At the lowest point of a spray drone's tank, a screw cap with a hose elbow closes the outlet. The moulded tank can't form a good thread, so a separate neck is needed.

Heights are measured outward from the tank's outer face:

- Tank: HDPE, 3 mm wall, with a 34 mm round hole in a flat.
- Cap: M36 x 2 internal thread; its skirt reaches 15 mm from its sealing face.
- Gasket in the cap: 25 mm bore, 36.6 mm outside, 2 mm thick, to be pressed to 1.6 mm on the neck's end.
- Flow: up to 5 L/min, drawn by a pump; the tank should drain through it.
- The joint to the tank must stay tight for the tank's life, under pesticide, sun, vibration and tugs on the hose.
- The cap comes off by hand for cleaning.
- Only 300 are needed a year.

A joint that stays tight for life against HDPE is best made as a weld, and only the same plastic welds well. So the neck is HDPE and round, to be spun into the hole. At 300 a year it is turned from bar, which also gives a clean thread.

A spigot, 33.8 mm across and 3 mm long, fills the tank's hole and centres the neck. A flange 48 mm across and 3 mm thick gives the weld its area and spreads tugs from the hose.

The neck stands 21 mm high. With the gasket pressed, the cap's skirt ends 7.6 mm above the tank, 4.6 mm clear of the flange, so the cap always tightens on its gasket. The bore is 26 mm, far wider than the flow needs, and still leaves about 3.8 mm of wall under the thread. A 1.5 mm chamfer starts the cap and leaves an end face 3.5 mm wide for the gasket.

The model, in FreeCAD:

```python
"""Outlet neck."""

import FreeCAD as App
import Part
from FreeCAD import Vector

TANK_WALL = 3
OUTLET_HOLE = 34
OUTLET_THREAD = 36
OUTLET_BORE = 26
OUTLET_H = 21
NECK_FLANGE = 3


def half_section(profile):
    """(radius, z) points, to revolve about Z."""
    points = [Vector(r, 0, z) for r, z in profile]
    return Part.Face(Part.makePolygon(points + points[:1]))


def neck_outside(thread, hole, height):
    """From the mouth: thread, weld flange, and a spigot for the tank's wall."""
    neck, spigot = thread / 2, hole / 2 - 0.1
    return [(neck - 1.5, height), (neck, height - 1.5), (neck, NECK_FLANGE), (neck + 6, NECK_FLANGE), (neck + 6, 0), (spigot, 0), (spigot, -TANK_WALL)]


def weld_neck(thread, hole, height, bore):
    """Spin-welded into the tank"""
    profile = neck_outside(thread, hole, height) + [(bore / 2, -TANK_WALL), (bore / 2, height)]
    return half_section(profile).revolve(Vector(0, 0, 0), Vector(0, 0, 1), 360)


OUTLET_NECK = (OUTLET_THREAD, OUTLET_HOLE, OUTLET_H, OUTLET_BORE)

result = weld_neck(*OUTLET_NECK)
Part.show(result)
```
